A robot's round plastic body is made as two half shells. This part joins them from inside, along each of the two upright seams.

- The shells are 3 mm ABS with an inner radius of 247, and are painted outside only.
- They are straight between 90 and 788 mm above the floor; below and above, they flare or turn inward.
- A ring at the foot reaches up to 84.
- Two inner rings cross the seam. Each has a notch there, 32 wide and 4 deep from the shell.
- The seam must stay closed when someone shoves the body with 200 N, and between 5 and 35 °C.
- Nothing may show outside.
- Needed: 200 a year.

The seam wants a long lap behind it that moves with the shells as they warm. ABS has the same expansion as they do and bonds with the same adhesive, so the strip is cut from 3 mm ABS sheet and bent hot over a form.

Its outer radius is 246.8, which leaves 0.2 mm for glue. A flat strip would touch along its two long edges only, and stand 0.46 mm off the shells at the seam.

It is 30 mm wide, so each half gets a 15 mm lap and the strip slips through the 32 mm notches with 1 mm a side. At 3 mm thick plus the glue line it also stays within their depth of 4.

It runs from 95 to 785 mm, all within the straight part, so one plain curve fits everywhere. Each lap has 15 × 690 = 10,350 mm². A shove of 200 N loads that with 0.02 MPa, so the fit of the glue line matters more than its strength.

The part in CadQuery (millimetres):

```python
"""Body seam strip, drawn at the body's front; the origin is on the body's axis, at the strip's middle height, 440 above the floor."""

import math
import cadquery as cq

WALL = 3
BOND = 0.2  # glue line
BODY_R = 250
INSIDE_R = BODY_R - WALL
SEAT_R = INSIDE_R - BOND  # faces that are bonded inside the body
STRIP_W, STRIP_Z = 30, (95, 785)  # seam strips


def sin(degrees):
    return math.sin(math.radians(degrees))


def cos(degrees):
    return math.cos(math.radians(degrees))


def around(angle, r):
    """A point at that angle from the front, round the body's axis."""
    return (r * sin(angle), -r * cos(angle))


def curved_strip(inner, t, start, end, height):
    """Part of a ring, between two angles from the front."""
    outer = inner + t
    middle = (start + end) / 2
    return (
        cq.Workplane("XY")
        .moveTo(*around(start, inner))
        .threePointArc(around(middle, inner), around(end, inner))
        .lineTo(*around(end, outer))
        .threePointArc(around(middle, outer), around(start, outer))
        .close()
        .extrude(height / 2, both=True)
    )


half = math.degrees(STRIP_W / 2 / SEAT_R)

result = curved_strip(SEAT_R - WALL, WALL, -half, half, STRIP_Z[1] - STRIP_Z[0])
```
